- Carries the rear bearings of two parallel shafts inside a gearbox. 300 a year.
- Datum: upper shaft axis and the housing's seat face; positions are (across, up) in mm.
- Upper bearing: 90 outside, 20 wide, at (0, 0). Lower: 62 outside, 17 wide, at (0, -100). Both start at the seat face and reach backward. Their outer rings slide, and rearward thrust must be stopped after 0.4 mm.
- Worst radial loads: 7.0 kN upper, 1.1 kN lower. Thrust: 1.2 kN.
- Housing: M8 threads at (±66, 66) and (±92, -110); 8.01 mm dowels at (±92, -88), standing out 32 mm.
- Recess: 154 wide from 77 above to 54 below the axis, 207 wide from 77 to 128 below, open beneath to 170.
- A gear turns 35 mm behind the seat face.
- Works in gear oil and comes off for bearing changes.

Two bearings have to sit 100 mm apart in one removable wall. I sand cast it in iron, which suits 300 a year, and bore both seats and the dowel holes in one setting so that the shafts stay parallel.

The plate is 25 mm thick. The upper seat is 20.4 mm deep, the bearing plus its float, and leaves a 4.6 mm lip behind it. Thrust shears that lip at 1,200 N / (π x 90 x 4.6 mm) = 0.9 MPa. The holes behind the seats are 80 and 52 mm, so the lips catch only the outer rings.

About 24 mm of iron stands between the bores. The outline is 152 mm wide above and widens to 204 mm below, where the lower screws and dowels are.

The dowel holes are 8.03 mm, so the plate slides on with 0.02 mm of play. Two M8 threads beside them take jacking screws, which push on the housing and draw the plate off its dowels.

The model, in CadQuery:

```python
"""Bearing plate."""

import cadquery as cq


def mirrored(points):
    """The points of one side, then those of the other, in order round the outline."""
    return points + [(-u, *rest) for u, *rest in reversed(points)]


CENTRES = 100
STOCK = 3
DRAFT = 1
FIT = 0.01
SLIP, LEAD_IN = 0.02, 1  # play of outer rings and dowels; chamfer of the bearing bores
B6210 = (50, 90, 20)  # bore, outside, width
B6305 = (25, 62, 17)
SCREW_M = 8
SCREW_HOLE = 9
DOWEL_D = 8
DOWEL_HOLE = round(DOWEL_D + FIT + SLIP, 2)  # the plate slides onto dowels that stay in the housing
PLATE_T = 25
PLATE = mirrored([(35, -146, 30), (102, -120, 10), (102, -78, 10), (76, -55, 15), (76, 76, 10)])
PLATE_SCREWS, PLATE_DOWELS, PLATE_JACKS = mirrored([(66, 66), (92, -110)]), mirrored([(92, -88)]), mirrored([(85, -99)])
PLATE_BORES, ABUTMENT, END_FLOAT = [(0, B6210), (-CENTRES, B6305)], 5, 0.4


def rounded(corners):
    """A polygon of (u, v, radius)."""
    points = [(u, v) for u, v, _ in corners]
    sketch = cq.Sketch().polygon(points + points[:1])
    for u, v, radius in corners:
        sketch = sketch.reset().vertices(cq.selectors.NearestToPointSelector((u, v, 0))).fillet(radius)
    return sketch.reset()


def bearing_seat(outside, depth, v=0):
    """An H7 bore, with a lead-in at its mouth."""
    r = (outside + SLIP) / 2
    return (
        cq.Workplane("XZ", origin=(0, v, 0))
        .polyline([(0, 0), (r + LEAD_IN, 0), (r, LEAD_IN), (r, depth), (0, depth)])
        .close()
        .revolve(360, (0, 0, 0), (0, 1, 0))
    )


def plate_casting():
    """A cast prism that narrows backward, along z from the seat face; y is up."""
    return (
        cq.Workplane("XY", origin=(0, 0, -STOCK))
        .placeSketch(rounded(PLATE))
        .extrude(PLATE_T + 2 * STOCK, taper=DRAFT)
    )


# both faces machined to thickness
plate = plate_casting().intersect(cq.Workplane("XY").box(300, 300, PLATE_T, centered=(True, True, False)))

for v, (_, outside, width) in PLATE_BORES:
    plate = plate.cut(bearing_seat(outside, width + END_FLOAT, v))
    plate = plate.cut(cq.Workplane("XY", origin=(0, v, 0)).circle(outside / 2 - ABUTMENT).extrude(PLATE_T))

plate = (
    plate.copyWorkplane(cq.Workplane("XY", origin=(0, 0, PLATE_T)))
    .pushPoints(PLATE_SCREWS)
    .hole(SCREW_HOLE)
    .pushPoints(PLATE_DOWELS)
    .hole(DOWEL_HOLE)
    .pushPoints(PLATE_JACKS)
    .hole(SCREW_M)
)

result = plate
```
